A robot's mist mast ends in this foot, which also clamps the cabinet's lid; crews unscrew it by hand for service, 20 are built a year, and 6% peroxide mist passes through it while condensate runs back. Heights count from the lid's top: through a 64.5 mm hole rises a fixed stub with an M64 × 2 thread from 3.5 to 15 mm, then a nose 53.7 mm across up to 27, whose O-ring, at about 23, seals in a 54 mm bore; above, a PVC mast tube of 48 mm outside and 44 inside is to stand at a height of 40, cemented in. The worst loads are a 250 N pull when the robot is lifted by its mast, and 14.6 N m when someone leans on an outlet.

The tube is to be cemented, so the foot is PVC as well, turned from hollow bar. From below it has 16 mm of M64 thread, a relief, a 54 mm bore for the O-ring up to 28, which leaves the nose 1 mm, and then a cone into a 42 mm throat. 

The throat is 2 mm narrower than the tube's bore, and its top at 40 is the tube's stop. The socket above is 48.2 mm wide and 25 deep. Its wall is 1.9 mm; 14.6 N m bends it to about 4 MPa, little for PVC.

The base is 76 mm across, so a ring 5.5 mm wide presses on the lid round its hole. A dome leads from there to the 52 mm socket, which sheds settling mist and wipes clean.

The model, in CadQuery:

```python
"""Mast foot."""

import cadquery as cq

LEAD_IN = 0.5  # chamfer on bores and spigots
RISER_D = 50
MAST_THREAD = 64
CORD = 2
SEAL_BORE = RISER_D + 2 * CORD  # the stub's nose seals in the mast's foot
SOCKET_D = 52
SOCKET_BORE = 48.2
FOOT_D, FOOT_H, FOOT_STRAIGHT, FOOT_SHOULDER, FOOT_DOME_R = 76, 65, 14, 32, 22
FOOT_THREAD_L, FOOT_RELIEF_L, FOOT_RELIEF_D, FOOT_SEAL_TOP, FOOT_THROAT, FOOT_STOP = 16, 4, 65, 28, 31, 40
HEAD_THROAT = 42

relief = FOOT_THREAD_L + FOOT_RELIEF_L
foot = (
    cq.Workplane("XZ")
    .moveTo(FOOT_D / 2, FOOT_STRAIGHT)
    .radiusArc((SOCKET_D / 2, FOOT_SHOULDER), -FOOT_DOME_R)
    .lineTo(SOCKET_D / 2, FOOT_H)
    .lineTo(SOCKET_BORE / 2 + LEAD_IN, FOOT_H)
    .lineTo(SOCKET_BORE / 2, FOOT_H - LEAD_IN)
    .lineTo(SOCKET_BORE / 2, FOOT_STOP)
    .lineTo(HEAD_THROAT / 2, FOOT_STOP)
    .lineTo(HEAD_THROAT / 2, FOOT_THROAT)
    .lineTo(SEAL_BORE / 2, FOOT_SEAL_TOP)
    .lineTo(SEAL_BORE / 2, relief + 2 * LEAD_IN)
    .lineTo(SEAL_BORE / 2 + 2 * LEAD_IN, relief)
    .lineTo(FOOT_RELIEF_D / 2, relief)
    .lineTo(FOOT_RELIEF_D / 2, FOOT_THREAD_L)
    .lineTo(MAST_THREAD / 2, FOOT_THREAD_L)
    .lineTo(MAST_THREAD / 2, LEAD_IN)
    .lineTo(MAST_THREAD / 2 + LEAD_IN, 0)
    .lineTo(FOOT_D / 2, 0)
    .close()
    .revolve(360, (0, 0, 0), (0, 1, 0))
)

result = foot
```
